The electronics of a farm drone lie in a plastic tray under a flat metal lid. Please design the seal between them, 3,000 a year. The drone is hosed down, and dealers open the lid for repairs.

Datum: the middle of the tray's front edge, y aft. Tray and lid share one outline: 254 mm wide in front, 340 mm from about y = 217, ending at y = 245. The rim is only 2.5 mm wide, 4.2 mm at the back. Four posts, 16.9 mm thick above a 22.4 mm shoulder that is level with the rim, pass up through the lid at (±80, 28) and (±122, 135).

Twelve screws pull the lid down onto 5 mm round stops that stand 2.1 mm above the rim, each on a 10.5 mm wide boss that is level with the rim and joins the wall: (±35, 6.5), (±106, 6.5), (±140, 100), (±156, 180), (±50, 238.5) and (±137, 238.5). Water must not get in at the rim, the posts or the screws. The lid is thin and can't press hard.

A strip along a 2.5 mm rim would be hard to lay straight, and posts and screws would each need a ring of their own. So I cover the lid's whole underside with one sheet, which seals at all these places at once.

The lid is thin and bends between its screws, so the sheet must be soft: closed-cell foam, self-adhesive, which stays on the lid when a dealer opens it. It is cut on a steel-rule die, outline and holes together.

It is 3 mm thick. The stops hold the lid 2.1 mm above the rim, so the foam is squeezed by 30% however hard the screws are driven. The holes for the stops are 5 mm, their own size, and those for the posts 17 mm, so the foam presses on the posts' shoulders.

The part in build123d (millimetres):

```python
"""Lid gasket. Self-adhesive foam over the lid's whole underside: it seals on the rim and round every post.

The tray's front edge, the brief's datum, lies at y = -520 here.
"""

import math
from build123d import *

RAIL_L = 550
RAIL_END = RAIL_L / 2
TRAY_BACK = 4.2
TRAY_FRONT = -520
TRAY_TOP = 438
TRAY_W = (127, 170)
TRAY_KNEE = -303
POSTS = ((80, -492), (122, -385))
PAD_T = 3
CUT = Mode.SUBTRACT


def sin(degrees):
    return math.sin(math.radians(degrees))


def tan(degrees):
    return math.tan(math.radians(degrees))


def both(half):
    """A whole outline from its right half, listed from bottom to top."""
    return [*half, *((-c[0], *c[1:]) for c in reversed(half) if c[0])]


def rounded_corner(before, corner, after, r):
    """Start, middle and end of the arc that rounds a corner."""
    a, b = (before - corner).normalized(), (after - corner).normalized()
    half = a.get_angle(b) / 2
    return corner + a * (r / tan(half)), corner + (a + b).normalized() * (r / sin(half) - r), corner + b * (r / tan(half))


def outline(corners, plane=Plane.XY):
    """A face through corners (x, y) or (x, y, radius)."""
    points, edges = [Vector(*c[:2]) for c in corners], []
    arcs = [rounded_corner(points[k - 1], p, points[(k + 1) % len(points)], c[2]) if c[2:] and c[2] else (p,)
            for k, (p, c) in enumerate(zip(points, corners))]
    for arc, following in zip(arcs, arcs[1:] + arcs[:1]):
        if len(arc) == 3:
            edges.append(Edge.make_three_point_arc(*arc))
        if (following[0] - arc[-1]).length > 1e-6:
            edges.append(Edge.make_line(arc[-1], following[0]))
    return plane * Face(Wire(edges))


def inset(corners, by):
    """The same outline, so much further in all round."""
    points, result = [Vector(*c[:2]) for c in corners], []
    turn = math.copysign(1, sum(points[k - 1].cross(p).Z for k, p in enumerate(points)))
    for k, (p, c) in enumerate(zip(points, corners)):
        a, b = (p - points[k - 1]).normalized(), (points[(k + 1) % len(points)] - p).normalized()
        moved = p + Vector(0, 0, turn).cross(a + b) * (by / (1 + a.dot(b)))
        r = c[2] if c[2:] else 0
        result.append((moved.X, moved.Y, r and max(r - by * turn * math.copysign(1, a.cross(b).Z), 0.3)))
    return result


def prism(corners, plane, height, draft=0, mode=Mode.ADD):
    """Extrudes an outline; with draft it narrows as it leaves the plane, with negative draft it widens."""
    if draft:
        return loft([outline(corners, plane), outline(inset(corners, abs(height) * tan(draft)), plane.offset(height))], ruled=True, mode=mode)
    return extrude(outline(corners, plane), abs(height), dir=plane.z_dir * math.copysign(1, height), mode=mode)


def peg(at, way, d, length, draft=0, mode=Mode.ADD):
    """A round boss, pin or hole."""
    plane = Plane(at, z_dir=way)
    add(Solid.make_cone(d / 2, d / 2 - length * tan(draft), length, plane) if draft else Solid.make_cylinder(d / 2, length, plane), mode=mode)


def grid(at, xs, ys):
    return [(at[0] + x, at[1] + y) for x in xs for y in ys]


COVER_SCREWS = [(way * x, y) for x, y in POSTS for way in (1, -1)]
WELL = 11
LID_STOP = 5
LID_EDGE = 6.5
TRAY_SLANT = (TRAY_W[1] - TRAY_W[0]) / (TRAY_KNEE - TRAY_FRONT)
LID_WALLS = {(way * x, y): (way * out_x, out_y) for way in (1, -1) for (out_x, out_y), spots in (  # each lid screw, and the way to its wall
    ((0, -1), grid((0, TRAY_FRONT + LID_EDGE), (35, 106), (0,))), ((0, 1), grid((0, -RAIL_END - LID_EDGE), (50, 137), (0,))),
    ((1, 0), [(round(TRAY_W[0] + (y - TRAY_FRONT) * TRAY_SLANT - LID_EDGE), y) for y in (-420, -340)])) for x, y in spots}
LID_SCREWS = list(LID_WALLS)


def tray_plan(by=0, z=TRAY_TOP):
    """The tub's outside at that height, or a line so far inside it; its ends stand upright, its sides have draft."""
    side, end = by + (TRAY_TOP - z) * tan(1), by + bool(by) * (TRAY_TOP - z) * tan(0.5)
    return both([(TRAY_W[0] - side, TRAY_FRONT + end, max(5 - by, 1)), (TRAY_W[1] - side, TRAY_KNEE, 60), (TRAY_W[1] - side, -RAIL_END - end - bool(by) * (TRAY_BACK - by), max(3 - by, 1))])


PAD_HOLES = [(x, y, LID_STOP) for x, y in LID_SCREWS] + [(x, y, WELL + 6) for x, y in COVER_SCREWS]
plan = tray_plan()
thickness = PAD_T
holes = PAD_HOLES

with BuildPart() as piece:
    prism(plan, Plane.XY, thickness)
    for x, y, d in holes:
        peg((x, y, 0), (0, 0, 1), d, thickness, mode=CUT)

result = piece.part
```
